- Passes a mower's cutter drive from an inner belt pulley to an outer one, through the tube on which the head hinges.
- Two sealed self-aligning bearings, 25 × 52 × 18 mm, with their outer side faces 350 mm apart. The shaft sets the distance between their inner rings.
- The tube's housings narrow to a 34 mm bore between the bearings.
- Outside each bearing: a 3 mm spacer, then a pulley with a 25 mm bore 46.5 mm long. Its key is 8 × 7 × 32 mm, centred 23 mm from the pulley's inner face. An M10 screw and washer hold it.
- 30 N m peak at 3,210 rpm. Each pulley is pulled sideways with 1 kN, 54.5 mm outside its bearing's middle.
- 300 a year.

I turn the shaft from 30 mm bright C45 bar. The middle 314 mm keeps the bar's diameter, so only the ends are machined. The shoulders left there locate both bearings, and the 30 mm body still has 2 mm of room all round in the 34 mm bore.

Belt pull governs: 1 kN × 54.5 mm = 54.5 N m at the bearing, or 36 MPa in bending at 25 mm diameter. Torque adds 10 MPa of shear.

The bearing seats are 0.01 mm over 25 mm for a press fit, and the pulley seats 0.02 mm under, so that pulleys slide on. A 3 mm taper under each spacer joins the two and leads the bearing on.

Each end is 44.5 mm long from the pulley's inner face, 2 mm shorter than the bore. The end washer therefore clamps the pulley and not the shaft. Both ends have a 4 mm deep key seat and an M10 thread.

CAD program (build123d, mm):

```python
"""Cross shaft."""

from build123d import *

SLIP = 0.02  # off a shaft that a hub slides on
GRIP = 0.01  # onto a shaft that a bearing is pressed on
SIDES = (-1, 1)
PULLEY_HUB_L = 20.5
PULLEY_RIM = 44
PULLEY_RECESS = 18
PULLEY_BORE = 25
PULLEY_L = PULLEY_HUB_L + PULLEY_RIM
KEY_W = 8  # DIN 6885
KEY_H = 7
KEY_L = 32
KEY_SEAT = 4
KEY_AT = 23  # middle of the key from the pulley's inner face
TAP_DEPTH = 26
HOUSING_X = (215, 565)
CROSS_BEARING = (25, 52, 18)  # 2205-2RS C3, self-aligning
CROSS_SHAFT_D = 30
SPACER_L = 3
SHAFT_END = PULLEY_L - PULLEY_RECESS - 2
UP = (Align.CENTER, Align.CENTER, Align.MIN)
DOWN = (Align.CENTER, Align.CENTER, Align.MAX)


def keyway(d, z):
    """The seat of a key in a shaft along z."""
    with BuildSketch(Plane((d / 2 - KEY_SEAT, 0, z), x_dir=(0, 0, 1), z_dir=(1, 0, 0))) as seat:
        SlotOverall(KEY_L, KEY_W)
    return seat.sketch


body = (HOUSING_X[1] - HOUSING_X[0]) / 2 - CROSS_BEARING[2]
seat = body + CROSS_BEARING[2] + SPACER_L
with BuildPart() as shaft:
    Cylinder((PULLEY_BORE - SLIP) / 2, 2 * (seat + SHAFT_END))
    chamfer(shaft.edges().filter_by(GeomType.CIRCLE), 1)
    Cylinder((CROSS_BEARING[0] + GRIP) / 2, 2 * (seat - SPACER_L))
    with Locations(Pos(0, 0, seat - SPACER_L), Pos(0, 0, SPACER_L - seat) * Rot(180, 0, 0)):  # lead-ins of the bearing seats
        Cone((CROSS_BEARING[0] + GRIP) / 2, (PULLEY_BORE - SLIP) / 2, SPACER_L, align=UP)
    Cylinder(CROSS_SHAFT_D / 2, 2 * body)
    for s in SIDES:
        extrude(keyway(PULLEY_BORE, s * (seat + KEY_AT)), amount=KEY_H, mode=Mode.SUBTRACT)
    with Locations(Pos(0, 0, seat + SHAFT_END), Pos(0, 0, -seat - SHAFT_END) * Rot(180, 0, 0)):
        Cylinder(10 / 2, TAP_DEPTH, align=DOWN, mode=Mode.SUBTRACT)

result = shaft.part
```
